This is the air cylinder that releases a spindle's tool. Heights count from the nose face, positions from the spindle axis.

Below, at 355, is a ring 165 across with a recess 138 x 4 and M5 threads on a 153 circle at 60, 120, 232.5 and 300 degrees. The lid rests at 427, with a 110 spigot 9 long and six more M5 screws on that circle at 30, 90, 135, 217.5, 270 and 330.

A 110 piston comes down to a stop at 382.5, its rim staying 3 higher. Its 30 mm rod passes on down. Eight springs, 16 across, stand on a 76 circle from 368 to 411.

From the lid come motor leads (11 wide, x = 65), return air (radius 74, 105 degrees) and sealing air (-55, -32), which leaves below at radius 74, 200 degrees.

Pressure is 6 bar on either side of the piston. It must conduct to earth. Make 300 a year.

Piston and rod run in two bores that must share an axis, so the 110 cylinder and the 30 rod guide are turned in one chucking. The material is 6061-T6, anodised where the seals slide. Joint faces and threads are masked, which keeps the barrel bonded to earth.

The floor is 18.5 thick. It guides the rod, holds its O-ring and has eight spring pockets, 17 across and 14.5 deep, with 4 mm left under them. The springs are 43 long at home and would not fit between flat faces.

The wall is 27.5 thick for the screws and drillings, not for the pressure. Beside the lead drilling 16.5 of it remain: 0.6 x 55 / 16.5 = 2 MPa.

Return air drops through a 5 mm hole to a cross hole at 386, drilled from outside and plugged. It opens partly below the piston's rim even at the bottom. The sealing air takes one slanting 3 mm hole, so it needs no cross drilling. O-rings seal the three ways at the lid.

The part in FreeCAD (millimetres):

```python
"""Barrel."""

import FreeCAD as App
import Part
from FreeCAD import Vector
from math import cos, radians, sin

DOWN = Vector(0, 0, -1)
EDGE = 0.5  # break on turned edges
SLIP = 0.12
COARSE = {2: 0.4, 3: 0.5, 4: 0.7, 5: 0.8, 6: 1, 8: 1.25, 10: 1.5}


def steps(z, *lengths):
    """The outline of stepped diameters from height z, each given as (diameter, up to z)."""
    points = []
    for d, top in lengths:
        points += [(d, z), (d, top)]
        z = top
    return points


def polar(r, angle, z=0):
    return Vector(r * cos(radians(angle)), r * sin(radians(angle)), z)


def circle_of(r, angles, z):
    return [polar(r, a, z) for a in angles]


AIR_D = 4
BARREL_D = 165
RING_TOP = 355
BARREL_TOP = 427
SCREW_R = 76.5
LID_ANGLES = (30, 90, 135, 217.5, 270, 330)
TIE_ANGLES = (60, 120, 232.5, 300)
CHAMBER_D = 100
SPIGOT_D = 138
RETURN_R = 38
RETURN_D = 16
RETURN_SEAT_Z = 368
CYLINDER_D = 110
FLOOR_Z = 382.5
ROD_D = 30
ROD_SEAL_Z = 373
RETURN_ANGLE = 105
CLAMP_AT = polar(74, RETURN_ANGLE, BARREL_TOP)
PURGE_DOWN = Vector(-55, -32, BARREL_TOP)
RETURN_Z = 386
DUCT_ANGLE = 200
DUCT_R = 74
DUCT_D = 3
PORT_SEAL = 7.5
LEAD_SEAL = 11.5
FACE_CORD = 1.5
FACE_GROOVE = 1.2
LEAD_X = 65
LEAD_D = 11


def seal_groove(floor, z, cord):
    return (floor, z - 0.65 * cord, z + 0.65 * cord)


def face_seal(bore):
    """The counterbore for an O-ring between two faces."""
    return (bore + 2 * FACE_CORD, FACE_GROOVE)


LID_SCREWS = circle_of(SCREW_R, LID_ANGLES, BARREL_TOP)
TIE_SCREWS = circle_of(SCREW_R, TIE_ANGLES, BARREL_TOP)
RETURN_SPRINGS = circle_of(RETURN_R, [22.5 + 45 * k for k in range(8)], FLOOR_Z)

# outlines as (diameter, z) from below
OUTSIDE = steps(RING_TOP - 2, (SPIGOT_D - SLIP, RING_TOP), (BARREL_D, BARREL_TOP))
INSIDE = steps(RING_TOP - 2, (CHAMBER_D, 364), (ROD_D, FLOOR_Z), (CYLINDER_D, BARREL_TOP - 2)) + [(CYLINDER_D + 1.4, BARREL_TOP)]
SLANT = polar(DUCT_R, DUCT_ANGLE, RING_TOP) - PURGE_DOWN


def broken(line, other, inner=False, edge=EDGE):
    """One outline of a turned body in the XZ plane, its square outer corners chamfered."""
    points = [Vector(d / 2, z, 0) for d, z in [other[0], *line, other[-1]]]
    result = []
    for before, corner, after in zip(points, points[1:], points[2:]):
        a, b = corner - before, after - corner
        shortest = min(a.Length, b.Length)
        a.normalize()
        b.normalize()
        if shortest > (4.1 if inner else 1.9) * edge and a.cross(b).z * (-1 if inner else 1) > 0.99:
            result += [corner - a * edge, corner + b * edge]
        else:
            result.append(corner)
    return [Vector(p.x, 0, p.y) for p in result]


def drill(shape, at, way, d, depth, sink=None):
    """Cuts like holes, given by their mouths and their way in; sink is a counterbore (d, depth)."""
    for size, deep in [(d, depth)] + ([sink] if sink else []):
        shape = shape.cut([Part.makeCylinder(size / 2, deep, p, way) for p in at]).removeSplitter()
    return shape


def tapped(shape, at, way, d, depth):
    """Cuts blind threads, with three pitches of core hole under them."""
    pitch = COARSE[d]
    return drill(shape, at, way, d, depth, (d - pitch, depth + 3 * pitch))


# turned body
outline = broken(OUTSIDE, INSIDE) + broken(INSIDE, OUTSIDE, True)[::-1]
profile = Part.Face(Part.makePolygon(outline + [outline[0]]))
part = profile.revolve(Vector(0, 0, 0), Vector(0, 0, 1), 360)

# rod seal
d, low, high = seal_groove(ROD_D + 5.2, ROD_SEAL_Z, 3)
part = part.cut(Part.makeCylinder(d / 2, high - low, Vector(0, 0, low)))

# lid screws
part = tapped(part, LID_SCREWS, DOWN, 5, 15)
# tie screws
part = drill(part, TIE_SCREWS, DOWN, 6.5, BARREL_TOP - RING_TOP)
# motor leads
part = drill(part, [Vector(LEAD_X, 0, BARREL_TOP)], DOWN, LEAD_D, BARREL_TOP - RING_TOP + 2, face_seal(LEAD_SEAL))
# seal of the sealing air
part = drill(part, [PURGE_DOWN], DOWN, *face_seal(PORT_SEAL))
# return air
part = drill(part, [CLAMP_AT], DOWN, 5, BARREL_TOP - RETURN_Z + 2, face_seal(PORT_SEAL))
# spring pockets
part = drill(part, RETURN_SPRINGS, DOWN, RETURN_D + 1, FLOOR_Z - RETURN_SEAT_Z)
# return air cross way
cross_way = [polar(BARREL_D / 2, RETURN_ANGLE, RETURN_Z)]
part = drill(part, cross_way, polar(-1, RETURN_ANGLE), AIR_D, (BARREL_D - CYLINDER_D) / 2 + 1)
# its plug
part = tapped(part, cross_way, polar(-1, RETURN_ANGLE), 5, 7)
# sealing air, slanting outward
part = drill(part, [PURGE_DOWN], SLANT, DUCT_D, SLANT.Length + 1)

result = part
Part.show(result)
```
